Carries water from a wall tap's swivelling hub out over a bath or basin. Distances are from the hub's vertical axis.

- Hub: a horizontal spigot, 22.9 mm in diameter, from 21 to 28 mm, with a 25 mm shoulder at 21 mm. Permanent, watertight joint.
- Outlet end: a threaded insert with a 23.1 mm shank, 3.5 mm long, and a 25 mm collar; also a permanent joint. The aerator on it ends 18.8 mm beyond the tube and is 25 mm across.
- The aerator's outlet must be at least 250 mm from the hub's axis and point downward.
- 30 N hung on the outlet; 19 L/min wanted at 3 bar; water up to 90 °C.
- Fully visible, wiped daily.
- 30,000 a year.

Hub shoulder and aerator are both 25 mm across, so a stock tube of 25 × 1 mm runs flush with them. Its 23 mm bore fits the hub's spigot with 0.05 mm a side, a gap that brazing filler can fill.

The material is C260 brass, ductile enough to bend at 38 mm radius, 1.5 times the diameter. The tube runs straight to 241.5 mm from the axis and then turns down by 76°. The outlet comes to 241.5 + 38 sin 76° + 22.8 cos 76° = 284 mm.

Bending leaves the end slightly oval. So a straight tail of 4 mm follows the bend, and the mouth is bored round to 23.2 mm, 3.8 mm deep, for the insert. The wall there is still 0.9 mm.

30 N at the outlet bends the tube most at the hub's shoulder: 30 × 263 / 435 mm³ = 18 MPa, low even for brass softened by brazing. Polish and chrome follow the brazing.

The part in FreeCAD (millimetres):

```python
"""Spout tube."""

import math

import FreeCAD as App
import Part
from FreeCAD import Vector

TUBE_D, TUBE_WALL = 25, 1
BEND_R, BEND = 38, 76  # the tightest bend that this tube bears
TUBE_RUN = 241.5
TUBE_TAIL = 4
BRANCH_L = 21
TUBE_MOUTH = 23.2
TIP_IN = 3.5

dx, dz = math.cos(math.radians(BEND)), -math.sin(math.radians(BEND))
along = Vector(dx, 0, dz)
elbow = Vector(TUBE_RUN - BEND_R * dz, 0, BEND_R * (dx - 1))
tip = elbow + along * TUBE_TAIL

ring = Part.Face(
    [
        Part.Wire(Part.makeCircle(r, Vector(BRANCH_L, 0, 0), Vector(1, 0, 0)))
        for r in (TUBE_D / 2, TUBE_D / 2 - TUBE_WALL)
    ],
    "Part::FaceMakerBullseye",
)
run = Vector(TUBE_RUN - BRANCH_L, 0, 0)
bend_ring = ring.translated(run)
centre, axis = Vector(TUBE_RUN, 0, -BEND_R), Vector(0, 1, 0)

straight = ring.extrude(run)
bend = bend_ring.revolve(centre, axis, BEND)
tail = bend_ring.rotated(centre, axis, BEND).extrude(along * TUBE_TAIL)
tube = straight.multiFuse([bend, tail])

mouth = Part.makeCylinder(TUBE_MOUTH / 2, TIP_IN + 0.3, tip, along * -1)

result = tube.cut(mouth).removeSplitter()
Part.show(result)
```
